The long housing under a moving table is open at both ends. This part closes an end and is also the only thing that holds up that end of the housing's cover.

Measure y from the centre line and z from the top of the housing floor. The housing is 120 mm wide and its underside is at z -6. A block inside has M5 threads at y ±44.5, z 19. The cover, 120 mm wide with its top at z 40, has M3 threads in its end at y ±56, z 35.5. It weighs 0.7 kg. The table's saddle runs through the slit below the cover's edge with 1.5 mm to spare, and must never touch it. Sideways there is less room: the saddle's screw heads pass 0.5 mm inside the cover's two edges, and its uprights 1 mm outside them. The block has 0.25 mm of play to either side on its own screws. Silicone may drip on the outside. Two per machine, 600 a year.

What matters is the cover's place, because the saddle passes 1.5 mm under its edge and the saddle's screw heads only 0.5 mm beside it. I hang the cover on the block through one flat plate with normal clearance holes, 5.5 mm for M5 and 3.4 mm for M3. If both joints slip fully, the cover drops 0.25 + 0.2 = 0.45 mm and still leaves about 1 mm. Sideways the block's play comes on top, 0.45 + 0.25 = 0.7 mm, and the cover would rub on the screw heads. So the holes alone don't place it: with the saddle run to this end, the cover is shifted until a feeler finds the same gap, about 1 mm, to the saddle's upright on each side, and only then are the plate's four screws tightened.

Half the cover is only 3.5 N, so strength decides nothing. A thickness of 3 mm keeps the plate flat. The outline is 120 x 46 mm, flush with the cover and with the housing's floor and walls, with 1 mm corners. That leaves 2.3 mm of metal outside the M3 holes.

With no bends and no threads, it comes off the laser complete. I use 5052 sheet, anodised to stand drips and wiping. It is symmetrical, so the same plate fits both ends.

CAD program (CadQuery, mm):

```python
"""Y end plate."""

import cadquery as cq

BOTH = (-1, 1)
CLEARANCE = {3: 3.4, 4: 4.5, 5: 5.5, 6: 6.6, 8: 9}
FLOOR = 6
Y_FLOOR_Z = 123
Y_W = 120
Y_PLATE_T = 3
Y_COVER_Z = 163
Y_COVER_TOP = Y_COVER_Z - Y_FLOOR_Z
Y_END_SCREW, Y_COVER_SCREW = (44.5, 19), (56, 35.5)


plate = (
    cq.Workplane("YZ")
    .center(0, (Y_COVER_TOP - FLOOR) / 2)
    .rect(Y_W, Y_COVER_TOP + FLOOR)
    .extrude(-Y_PLATE_T)
    .edges("|X")
    .fillet(1)
)
for m, (v, w) in ((5, Y_END_SCREW), (3, Y_COVER_SCREW)):
    plate = (
        plate.faces(">X")
        .workplane(origin=(0, 0, 0))
        .pushPoints([(s * v, w) for s in BOTH])
        .hole(CLEARANCE[m])
    )

result = plate
```
